To refill a screw feeder, the operator lifts its lid many times a week with one bare hand, and needs a fixed grip on top for it. The grip stands on the 3 mm lid over two 4.5 mm holes 104 mm apart, 363 mm from the hinge pin; M4 x 12 screws come up through these and through a 3 mm plate beneath. Breaking the magnetic catch (29 N, 390 mm from the pin) and turning the lid against weight and hinge friction (4 N m) takes 29 x 390/363 + 4,000/363 = 42 N; the lid's top is 276.5 mm above the bench, the machine may be 350 mm high, and 400 are needed a year.

A bow of round rod gives a hand a smooth grip from one piece with two bends. Bending needs no dedicated tooling at 400 a year. Stainless 304 is polished and left bare, so there is no coat for hands to wear through.

The rod is 8 mm thick because its ends are tapped M4, which leaves 2 mm of wall round the thread. Strength follows easily: 42 N in the middle of the 104 mm span gives 42 x 104/4 = 1,092 N mm, or 22 MPa.

The bar's underside is 24 mm above the lid, room for fingers, with 80 mm of straight bar between the bends for all four. The top is at 32 mm, so the machine ends at 308.5 mm, well under its limit.

The screws enter 6 mm. The threads are 8.5 mm deep, so a screw clamps the lid before it reaches the bottom. Drilling ends 5.4 mm before the bend.

CAD program (build123d, mm):

```python
"""Handle."""

from build123d import *

UP = (0, 0, 1)
DOWN = (0, 0, -1)
RIGHT = (1, 0, 0)
BACK = (0, 1, 0)
SIDES = (-1, 1)
UNDER = (Align.CENTER, Align.CENTER, Align.MAX)
G8, G4 = 9.73, 13.16  # ISO 228 G1/8 and G1/4
PITCH = {2: 0.4, 3: 0.5, 4: 0.7, 5: 0.8, 8: 1.25, 10: 1.5, 14: 1, G8: 0.907, G4: 1.337}
HANDLE_SPAN = 104
HANDLE_D = 8
HANDLE_H = 28
HANDLE_R = 12
HANDLE_THREAD = 8.5


def at(point, way=UP, across=None):
    """A place whose z axis points along way."""
    return Plane(point, across or (BACK if way[0] else RIGHT), way).location


def drill(places, d, depth):
    """Holes into the faces that the places stand on."""
    with Locations(*places):
        Cylinder(d / 2, depth, align=UNDER, mode=Mode.SUBTRACT)


def tap(places, d, depth):
    """Blind threads, drilled three pitches deeper."""
    drill(places, d - PITCH[d], depth + 3 * PITCH[d])
    drill(places, d, depth)


half = HANDLE_SPAN / 2
with BuildPart() as handle:
    with BuildLine(Plane.XZ):
        FilletPolyline((-half, 0), (-half, HANDLE_H), (half, HANDLE_H), (half, 0), radius=HANDLE_R)
    with BuildSketch():
        with Locations((-half, 0)):
            Circle(HANDLE_D / 2)
    sweep()
    tap([at((s * half, 0, 0), DOWN) for s in SIDES], 4, HANDLE_THREAD)

result = handle.part
```
